- The visible top surface of a wooden tissue box for hotel rooms; it should look like dark, figured hardwood.
- Underneath is a flat panel with headless pins sunk 0.3 mm, flush with the top ends of four corner posts and the top edges of the side veneers. Together they measure 275 x 150 mm.
- The posts' outer edges are rounded to 1 mm.
- The panel has a centred slot of 200 x 21 mm, through which tissues are drawn.
- No fixings, post ends or panel edges may show from above.
- The box is sanded and varnished after this piece is on.
- 500 a year, at a cost that rules out thick exotic wood.

Only the surface has to be fine wood, so this is a leaf of rosewood veneer, glued down. At 1 mm it uses 37 cm³ and still leaves something to sand.

It covers the full 275 x 150 mm, over the pins, the posts' ends and the side veneers' edges, so no joint line shows from above. Its corners are rounded to 1 mm with the posts. The price is an exposed 1 mm edge all round the top, which a hard knock can chip.

The slot, 200 x 21 mm, is the only opening cut to size beforehand. A block through it and the panel's slot locates the leaf while the glue sets. The outline is laser-cut 2 mm oversize all round and trimmed flush on the case. That takes off the burnt edge, and nothing has to fit between two neighbours.

The part in OpenSCAD (millimetres):

```openscad
// Top facing.

$fn = 96;

cavity_l = 247; // takes flat tissue cartons up to 243 x 118 x 64
cavity_w = 122;
wall_t = 13;
facing_t = 1;
body_l = cavity_l + 2 * wall_t;
body_w = cavity_w + 2 * wall_t;
length = body_l + 2 * facing_t;
width = body_w + 2 * facing_t;
slot_w = 21;
slot_l = 200; // centred
strip_r = 1;

module leaf() {
    linear_extrude(height = facing_t)
        difference() {
            // covers the pins and the corner strips' ends
            offset(r = strip_r)
                offset(delta = -strip_r)
                    square([length, width], center = true);
            square([slot_l, slot_w], center = true);
        }
}

leaf();
```
